Spatter and wetting-agent mist reach the small spray valve on the back of a robot's welding head, so it needs a housing. Take the midpoint between two M3 tapped holes in the head's vertical back plate as datum; the holes are at 14 mm to either side and 7 mm deep. The plate's lower edge is 36 mm below the datum. The valve sits against the plate and has through holes to match. It is 40 mm wide and 26 mm deep, and runs from 12 mm above the datum to 28 mm below. A 6.35 mm tube leaves its underside on the centreline, 15 mm off the plate, and is fitted last. A 4 mm hose and a 3 mm lead, already connected, enter from above on the centreline, 15 and 9 mm off the plate. The robot's wrist turns in the space from 40 mm above the datum. We build 200 heads a year, one valve on each.

This is a light box with no load beyond its screws, so I make it in sintered PA12 with a 2.5 mm wall. At 200 a year that avoids a mould.

The box is 70 mm wide, 60 mm high and 35 mm deep. Its top is 24 mm above the datum, well below the turning wrist. Its underside is 36 mm below the datum, flush with the plate's edge, so the bottom wall meets the plate over its full 2.5 mm. If it were 2 mm lower, it would meet the plate over only 0.5 mm. Sintering tolerance and the play in the screw holes can use that up and leave a slit for mist. Between the valve and the bottom wall there is 5.5 mm of room. Two 8 mm bosses inside reach down to the valve's face, 26 mm off the plate. The two M3 screws go through cover and valve into the plate, so they clamp both and the plate needs no more holes.

The hose and lead are already connected when the cover goes on. The top wall therefore has an 18 mm wide slot that is open toward the plate, and the cover slides over them. The tube comes last, so a plain 9 mm hole in the bottom wall is enough, with 1.3 mm of room around it. The outer rim is rounded 5 mm and the corners 7 mm.

The part in CadQuery (millimetres):

```python
"""Spray cover. z is up. The plate's face is at x = 11 and the cover stands off it toward -x; the brief's datum is at y = 0, z = -122."""

import cadquery as cq

CLEAR = {3: 3.4, 4: 4.5, 5: 5.5, 6: 6.6, 8: 9, 10: 11, 16: 18}
ADAPTER = 8
INSULATOR = 3
BACK = ADAPTER + INSULATOR
SPRAY_AT, SPRAY_SCREWS = (-4, 0), [(-14, -122), (14, -122)]

SPRAY_COVER = -24
SPRAY_VALVE = -15


def tray(width, height, floor, corner, edge):
    """A block from the plate's face out to the floor, with its corners and far rim rounded."""
    return (
        cq.Workplane("YZ", origin=(BACK, 0, -128))
        .rect(width, height)
        .extrude(floor - BACK)
        .edges("|X")
        .fillet(corner)
        .faces("<X")
        .edges()
        .fillet(edge)
    )


cover = tray(70, 60, SPRAY_COVER, 7, 5)  # flush with the plate's lower edge
cover = cover.cut(tray(65, 55, SPRAY_COVER + 2.5, 4.5, 2.5))

# screw bosses and their clearance holes
bosses = (
    cq.Workplane("YZ", origin=(SPRAY_COVER + 1, 0, 0))
    .pushPoints(SPRAY_SCREWS)
    .circle(8 / 2)
    .extrude(SPRAY_VALVE - SPRAY_COVER - 1)
)
holes = (
    cq.Workplane("YZ", origin=(SPRAY_COVER, 0, 0))
    .pushPoints(SPRAY_SCREWS)
    .circle(CLEAR[3] / 2)
    .extrude(BACK - SPRAY_COVER)
)
cover = cover.union(bosses).cut(holes)

# round opening in the lower wall
outlet = cq.Workplane("XY", origin=(*SPRAY_AT, -170)).circle(9 / 2).extrude(20)

# notch in the upper wall, open toward the plate
notch = (
    cq.Workplane("XY", origin=(6, 0, -104))
    .rect(28, 18)
    .extrude(14)
    .edges("|Z")
    .fillet(3)
)

result = cover.cut(outlet).cut(notch)
```
